To signal "closed", a gripper's jaw carries a target past an 8 mm inductive switch, which must see it with the jaw closed and lose it once the jaw has moved 4 mm outward. Take X from the gripper's centre, jaw closed, and Z from the axis of an M2 setting screw: the switch is centred at X 34.5 with its face at Z 3.6, and the guide's roof is at Z 3. The target slides along X in a dovetail groove in the jaw, 12.7 wide at its base at Z −2.7 with 76° flanks; the screw, with a 3.8 mm head, draws it inward against a 3.6 mm spring, its inner face adjustable from X 31 to 35, and an M3 screw at X 37.2, Z −0.9 locks it from the side. It feels only a few newtons, in shop dust; 800 a year.

An inductive switch sees steel best, and nothing here is heavily loaded, so free-cutting steel does. The dovetail section is milled on end, the piece faced to length and blackened.

The section is 5.4 high. Its top passes 0.3 mm under the guide's roof and 0.9 mm under the switch. It has 0.1 mm of play across the groove, which the lock screw takes up.

The inner face does the switching. Set at X 33.8 it lies under the switch when closed; 4 mm further out it has nearly left the switch's edge at X 38.5. A length of 7 mm keeps the lock screw's axis on the flank at every setting.

The M2 head sits in a 4.4 counterbore, 2.4 deep, so that it does not stand out. This leaves 0.5 mm of wall above and below, and 0.2 mm at the mouth, where the end's 0.3 mm chamfer makes it thinnest, so the screw is for setting and not for clamping.

CAD program (CadQuery, mm):

```python
"""Switching cam. Origin: the setting screw's axis, on the face that the spring presses."""

from math import radians, tan
import cadquery as cq

EDGE_BREAK = 0.3
DOVETAIL_WIDTH, DOVETAIL_ANGLE, DOVETAIL_Z = 12.7, 76, 10.8
CAM_LENGTH, CAM_HEIGHT, CAM_PLAY = 7, 5.4, 0.1
CAM_SCREW_Z, CAM_HOLE_D, CAM_CBORE_D, CAM_CBORE_DEPTH = 13.5, 2.4, 4.4, 2.4  # for ISO 4762 M2: hole to ISO 273, counterbore to DIN 974-1
DOVETAIL_SLOPE = tan(radians(90 - DOVETAIL_ANGLE))

CAM_LOW = DOVETAIL_Z - CAM_SCREW_Z


def cam_section(height=CAM_HEIGHT):
    """Across the jaw, about the setting screw."""
    wide = (DOVETAIL_WIDTH - CAM_PLAY) / 2
    narrow = wide - height * DOVETAIL_SLOPE
    return [(-wide, CAM_LOW), (wide, CAM_LOW), (narrow, CAM_LOW + height), (-narrow, CAM_LOW + height)]


cam = (
    cq.Workplane("YZ")
    .polyline(cam_section())
    .close()
    .extrude(CAM_LENGTH)
    .faces(">X")
    .edges()
    .chamfer(EDGE_BREAK)
    .faces(">X")
    .workplane(origin=(CAM_LENGTH, 0, 0))
    .cboreHole(CAM_HOLE_D, CAM_CBORE_D, CAM_CBORE_DEPTH)
)

result = cam
```
